- Outer body of a drone's folding propeller blade, for a rotor that turns anticlockwise, seen from above.
- Datum: pivot axis, 50 mm from the shaft.
- Pivot: 11.8 mm steel bush. Flat washers leave 12.2 mm of height.
- The next rotor's shaft is 1,520 mm away, with an equal blade.
- It encloses a moulded PA6-GF30 core: 4.2 mm thick at most, ending 550 mm from the pivot, with pips that reach the surface.
- Two blades lift 265 N at 1,780 rpm and 480 N at 2,400 rpm, with at most 15 and 27 N m.
- Core and body together weigh about 0.33 kg, with their centre near 240 mm.
- Rain, sun and grit; crews replace broken ones often.
- 1,200 a year.

Blades get broken, so a cheap repeatable moulding beats a laid-up one. PA6-GF30 is injected over the core and fuses with it. The mould parts along the blade's edges, which carry 1° of draft.

The tip lies 680 mm from the pivot, so neighbouring rotors clear each other by about 60 mm. The chord peaks at 95 mm, and pitch falls from 20° to 8° to follow the rising speed. Thickness is kept well forward, which brings the mass centre forward and holds off flutter.

At 2,400 rpm the blade pulls 6 kN. Beside the 12 mm bore, the 40 × 12 mm eye, core included, keeps 336 mm²: 18 MPa on average. The local peak is estimated at up to 60 MPa, so the eye needs a fatigue test. The neck starts with the eye's full section and thins without a step.

CAD program (CadQuery, mm):

```python
"""Anticlockwise blade."""

import math
import cadquery as cq

DRAFT = 1
LUG_R = 20
LUG_T = 12
LUG_LENGTH = 46
PIVOT_D = 12
BLADE_ROWS = [  # from the pivot: x, leading edge, chord, pitch angle, thickness, height, and the share of the lug's square section that is left
    (LUG_LENGTH, LUG_R, 2 * LUG_R, 0, LUG_T, 0, 1), (58, 21, 42, 2, 12, 0.4, 0.92), (80, 24.5, 54, 9, 12, 1.6, 0.55), (105, 29.5, 76, 16, 11.8, 3, 0.18),
    (135, 33, 94, 20, 11.5, 4.5, 0), (175, 34, 95, 18, 11, 6, 0), (240, 33, 88, 15, 10, 7, 0), (320, 31, 79, 13, 9, 6, 0), (400, 28, 69, 11, 7.5, 4, 0),
    (480, 24, 59, 10, 6, 1, 0), (550, 19, 49, 9, 4.8, -3, 0), (610, 10, 39, 8, 3.6, -8, 0), (650, -1, 27, 8, 2.6, -12, 0), (680, -16, 10, 8, 2, -16, 0),
]
BLADE_CHORD = (0, 0.03, 0.1, 0.22, 0.38, 0.58, 0.8, 1)  # shares of the chord that a section is drawn through
SPAR_END, SPAR_SHARE, SPAR_INSET = 550, 0.35, 2.5  # the share is of the blade's thickness
SPAR_REACH = (1 - SPAR_INSET / (2 * LUG_R), 0.94, 0.94, 0.9, 0.7, 0.68, 0.65, 0.62, 0.58, 0.54, *[0.5] * 4)  # along each row's chord; in the neck it fills the whole width
SPAR_POINTS = (0, 0.1, 0.28, 0.52, 0.77, 1)  # shares of the spar's width
PIP_D, PIP_ROWS, PIP_CHORD = 2.5, BLADE_ROWS[4:10], (0.1, 0.45)  # pips centre the spar in the second mould, and end flush with the skin


def cos(degrees):
    return math.cos(math.radians(degrees))


def tan(degrees):
    return math.tan(math.radians(degrees))


def beyond(x):
    """A block that takes away everything past x."""
    return cq.Workplane("YZ", origin=(x, 0, 0)).rect(400, 400).extrude(400)


def camber(row, hand, u):
    """The point of a blade section's middle line at the share u of its chord, and half the thickness there."""
    x, lead, chord, pitch, thick, height, square = row
    y = lead - u * chord * cos(pitch)
    rise = height + y * tan(pitch) + min(pitch, 8) / 50 * chord * u * (1 - u)
    foil = 0.5 + (thick / 2 - 0.5) * 3.5 * math.sqrt(u) * (1 - u) ** 2
    return cq.Vector(x, hand * y, rise), foil + square * (thick / 2 - foil)


def aerofoil(row, hand, chord=BLADE_CHORD, share=1):
    """Both edges are drafted from the middle line."""
    line = [camber(row, hand, u) for u in chord]
    leans = [-hand * tan(DRAFT), *[0] * (len(line) - 2), hand * tan(DRAFT)]
    back, face = ([p + cq.Vector(0, lean, side) * (share * half) for (p, half), lean in zip(line, leans)] for side in (1, -1))
    steps, (nose, _), (tail, _) = list(range(len(back))), line[0], line[-1]
    return cq.Wire.assembleEdges([
        cq.Edge.makeSpline(back, parameters=steps),
        cq.Edge.makeLine(back[-1], tail),
        cq.Edge.makeLine(tail, face[-1]),
        cq.Edge.makeSpline(face[::-1], parameters=steps),
        cq.Edge.makeLine(face[0], nose),
        cq.Edge.makeLine(nose, back[0]),
    ])


def blade_lug(thickness, inset=0):
    """With a flat at its end for the gate. It is cut off square where the neck begins."""
    r, end = LUG_R - inset, LUG_LENGTH + 1
    return (
        cq.Workplane("XY")
        .moveTo(end, -r)
        .lineTo(end, r)
        .lineTo(-5, r)
        .tangentArcPoint((-r, 5), relative=False)
        .lineTo(-r, -5)
        .tangentArcPoint((-5, -r), relative=False)
        .close()
        .extrude(thickness / 2, taper=DRAFT)
        .mirror("XY", union=True)
        .cut(beyond(LUG_LENGTH))
    )


def blade_form(hand):
    """Spar and skin as one: solid, with its thickness far forward, so that the section's mass centre lies at 36 % of the chord."""
    return (
        blade_lug(LUG_T)
        .union(cq.Solid.makeLoft([aerofoil(row, hand) for row in BLADE_ROWS]))
        .cut(cq.Workplane("XY").circle(PIVOT_D / 2).extrude(LUG_T / 2, both=True))
    )


def spar_form(hand):
    """With its pips overlong."""
    spans = [(SPAR_INSET / row[2], reach) for row, reach in zip(BLADE_ROWS, SPAR_REACH)]
    sections = [aerofoil(row, hand, [front + u * (back - front) for u in SPAR_POINTS], SPAR_SHARE) for row, (front, back) in zip(BLADE_ROWS, spans)]
    pips = (
        cq.Workplane("XY")
        .pushPoints([camber(row, hand, u)[0] for row in PIP_ROWS for u in PIP_CHORD])
        .cylinder(2 * LUG_T, PIP_D / 2)
    )
    return (
        blade_lug(SPAR_SHARE * LUG_T, SPAR_INSET)
        .union(cq.Solid.makeLoft(sections))
        .cut(beyond(SPAR_END))
        .union(pips)
    )


hand = 1

result = blade_form(hand).cut(spar_form(hand))
```
